- Ties the tops of a robot's four caster forks together and carries the lower body shell.
- Datum: robot's centre; x to the left, y to the rear; z = 0 on the forks' top faces.
- Forks: M6 threads at (±133, ±185), M8 at (±133, ±260).
- Columns of 25 mm stand on the plate over the M8 threads, each with a 14 mm spigot 3 mm long. Each brings down up to 1,100 N, and is clamped down by an M8 bolt through it.
- The shell's ledge lies on top: M4 screws at (±163, ±120) and (0, ±295).
- Two motors rise through, within x ±80, y -75 to 40, moving 17 mm up and down.
- A battery lies below; four of its leads rise through at x = ±52 and ±72, y = 151.
- Tyres, 58 mm wide at x = ±190, rise to z = -1.5 at y = 0.
- Cable ways of 150 x 44 mm at (0, -235) and (0, -170); a plug socket 40 x 16 mm hangs at (60, 281).
- Scanners: 45 mm radius free round (186.5, -317) and (-186.5, 317).
- 150 a year, indoors.

Everything here meets in one plane, so the part is a flat 4 mm plate of S235, laser-cut with all its openings in one run. Four millimetres hold the columns' 3 mm spigots and give the ledge's M4 screws enough thread. The columns press straight through to the forks. An M8 bolt tightened to 25 N m clamps with about 16,000 N; with the 1,100 N from above, that is about 60 MPa on 290 mm², a quarter of what S235 yields at.

The outline is 346 x 608 mm, with two opposite corners cut back for the scanners. A 190 x 190 mm window clears the moving motors, and a second one behind it opens the plate over the battery. The sides are notched 130 mm long at the tyres, whose remaining gap would otherwise be 1.5 mm. A slot open to the rear lets the plug's socket come down with its leads attached.

The column holes are 14.5 mm for the 14 mm spigots. Zinc plating protects the plate and leaves the threads usable.

The model, in CadQuery:

```python
"""Middle plate."""

import math
import cadquery as cq

CORE_W = 354
CORE_L = 616
CORE_R = 18
CORE_CUT = 50
TRACK = 380
TYRE_W = 58
OMNI_X = 133
OMNI_Y = 260
MIDDLE_T = 4
BRIDGE_SCREW = 75
COLUMN_PILOT = (14, 3)
LEDGE_SCREWS = [(s * x, s * y) for s in (1, -1) for x, y in ((163, -120), (163, 120), (0, 295))]
SHELL_SOCKET_AT = (60, 281)
SHELL_TONGUE = (52, 30)
DUCTS, DUCT, DUCT_R = [(0, -235), (0, -170)], (150, 44), 15  # cable ways through the waist


def grid(dx, dy):
    return [(s * dx / 2, t * dy / 2) for s in (1, -1) for t in (1, -1)]


def row(dx):
    return [(dx / 2, 0), (-dx / 2, 0)]


CORNERS = grid(2 * OMNI_X, 2 * OMNI_Y)
BRIDGE_SCREWS = grid(2 * OMNI_X, 2 * (OMNI_Y - BRIDGE_SCREW))


def waist(height, inset=0):
    """Plate with the outline of the robot's waist, its narrow part just above this plate, so much further in; cut back at the front left and the rear right."""
    x, y = CORE_W / 2 - inset, CORE_L / 2 - inset
    cut = CORE_CUT - inset * (2 - math.sqrt(2))
    return (
        cq.Workplane("XY")
        .polyline([(-x, -y), (x - cut, -y), (x, cut - y), (x, y), (cut - x, y), (-x, y - cut)])
        .close()
        .extrude(height)
        .edges("|Z")
        .fillet(CORE_R - inset)
    )


def windows(spots, width, length, radius):
    """Rounded blocks to cut out of the plate."""
    return (
        cq.Workplane("XY")
        .pushPoints(spots)
        .rect(width, length)
        .extrude(MIDDLE_T)
        .edges("|Z")
        .fillet(radius)
    )


part = waist(MIDDLE_T, 4).cut(windows(DUCTS, *DUCT, DUCT_R))
for y, long in ((-25, 190), (170, 130)):  # round the motors; over the battery
    part = part.cut(windows([(0, y)], 190, long, 25))

# the shell's socket comes down here with its leads
socket = (SHELL_SOCKET_AT[0], SHELL_SOCKET_AT[1] + SHELL_TONGUE[1] / 2)
part = part.cut(windows([socket], SHELL_TONGUE[0], 2 * SHELL_TONGUE[1], 5))

# the tyres rise here at the top of their travel
part = part.cut(windows(row(TRACK), TYRE_W + 4, 130, 6))

result = (
    part.faces(">Z")
    .workplane(origin=(0, 0, MIDDLE_T))
    .pushPoints(CORNERS)
    .hole(COLUMN_PILOT[0] + 0.5)
    .pushPoints(BRIDGE_SCREWS)
    .hole(7)
    .pushPoints(LEDGE_SCREWS)
    .hole(4)
)
```
